The yoke of a motion simulator is a welded box standing on a round flange, which is bolted to a slewing ring. When the cabin's drive accelerates, the yoke tries to rock on that flange. This stiffener ties the two together at the middle of each side.

- Flange: 202 mm radius, flat on top, steel.
- Yoke side: a vertical steel plate whose face is 82.5 mm from the flange's centre and 105.5 mm high here.
- The flange's nearest screws stand 179 mm out and 23.6 mm to either side of the stiffener's middle plane, on washers 20 mm across. A key must reach them.
- Rocking moment: 1,980 N m at peak, either way. Assume that this stiffener and its opposite carry it alone.
- 24 a year.

A plain triangle of plate does this, laser-cut from 9.5 mm S355 and welded along two edges. It reaches 195 mm from the centre, which leaves 7 mm of flange beyond it for the weld. The long reach matters because it lowers the force: 1,980 N m over 390 mm from tip to tip is 5.1 kN.

It rises 103.5 mm, to 2 mm below the top of the yoke's side. The outer end is 15 mm high, so there's no feather edge to burn away in welding. With the force right at the tip, the highest bending stress is about 59 MPa, where the plate is 30 mm high.

The thickness leaves nearly 9 mm to the washers on either side, so weld and key both have room.

The inner corner is cut off at 45°, 12 mm along each edge. The fillet weld between the yoke's side and the flange runs through there, and a square corner would stand on it, as much as 8 mm above the flange with an 8 mm fillet. The cut clears a fillet of that size by nearly 3 mm.

CAD program (CadQuery, mm):

```python
"""Long gusset.

The origin is the inner corner before it's cut off, on top of the flange and 82.5 mm from its centre; x points outward, y up, and z = 0 is the middle of the thickness.
"""

import cadquery as cq

SKIN_T = 3.42
PLATE_10 = 9.53
PLATE_19 = 19.05
DECK_Z = 538
FRAME_TOP = DECK_Z - SKIN_T
RING_H = 38
RING_RISE = 6
FLANGE_T = 30
SEAT_T = 23
SEAT_Z = FRAME_TOP - PLATE_19
RING_Z = SEAT_Z + SEAT_T
FLANGE_Z = RING_Z + RING_RISE + RING_H
YOKE_W, YOKE_Z, YOKE_TOP = 165, FLANGE_Z + FLANGE_T, 1641
YOKE_INSIDE = [(380, 718), (785, 1418), (785, YOKE_TOP)]
FLANGE_GUSSETS, GUSSET_TIP = [(0, 195), (90, 165), (-90, 165)], 15  # place along the yoke's side, reach from the flange's centre
GUSSET_CUT = 12  # off the inner corner, to clear the weld between the yoke's side and the flange

reach = FLANGE_GUSSETS[0][1]

high = YOKE_INSIDE[0][1] - YOKE_Z - 2
result = (
    cq.Workplane("XY")
    .polyline([
        (GUSSET_CUT, 0),
        (reach - YOKE_W / 2, 0),
        (reach - YOKE_W / 2, GUSSET_TIP),
        (15, high),
        (0, high),
        (0, GUSSET_CUT),
    ])
    .close()
    .extrude(PLATE_10 / 2, both=True)
)
```
